Two lift cranks of a mower, one on each side of a frame boss, swing 43 degrees on this pin, which is put in from outside and must come out again for service. From the outer crank's outer face, that crank takes up 0 to 6 mm, the boss 7 to 56.5 mm with a bronze bush from 19.5 to 54.5 mm, and the inner crank 57.5 to 65.5 mm; both cranks and the bush are bored 16 mm. Each crank loads the pin with up to 800 N across its axis, in dust and wet grass, and 1,200 pins are needed a year.

The outer crank is the harder case: its middle is 16.5 mm from the bush. There 800 N x 16.5 mm bends a 16 mm pin at about 33 MPa, far below what C45 bears. The bush and the bores therefore set the diameter, not strength.

I turn the pin from C45 bar and zinc plate it against rust. The shank is 15.92 mm, so it slides through all three bores by hand.

A head of 22 mm, 3 mm thick, stops it at the outer crank. At the inner end a 12 mm groove, 1.35 mm wide, takes a standard DIN 6799 clip, which comes off with simple tools. The groove begins 66.5 mm under the head, 1 mm past the inner crank, so the cranks aren't pinched. It lies outside the loaded length. Another 3 mm of shank backs the clip, and a 0.8 mm chamfer leads the pin in.

The model, in FreeCAD:

```python
"""Front pivot pin. A headed pin with a clip groove; the shank points down from z = 0."""

import FreeCAD as App
import Part
from FreeCAD import Vector

LUG_T = 6
PIVOT_D = 16
PIN_FIT = 0.08
CRANK_Y, OUTER_CRANK_Y = 278, 337.5
FRONT_GRIP = OUTER_CRANK_Y + LUG_T - CRANK_Y + 1
PIN_HEAD, PIN_GROOVE, PIN_TIP = (22, 3), (12, 1.35), 3  # for a DIN 6799 12 clip

d = PIVOT_D
grip = FRONT_GRIP
head = PIN_HEAD
groove = PIN_GROOVE

r, root, end = (d - PIN_FIT) / 2, groove[0] / 2, -grip - groove[1] - PIN_TIP

# half section, as (radius, z) from the tip up to the head
section = [
    (0, end),
    (r - 0.8, end),
    (r, end + 0.8),
    (r, -grip - groove[1]),
    (root, -grip - groove[1]),
    (root, -grip),
    (r, -grip),
    (r, 0),
    (head[0] / 2, 0),
    (head[0] / 2, head[1] - 0.5),
    (head[0] / 2 - 0.5, head[1]),
    (0, head[1]),
    (0, end),
]
profile = Part.Face(Part.makePolygon([Vector(x, 0, z) for x, z in section]))

result = profile.revolve(Vector(0, 0, 0), Vector(0, 0, 1), 360)
Part.show(result)
```
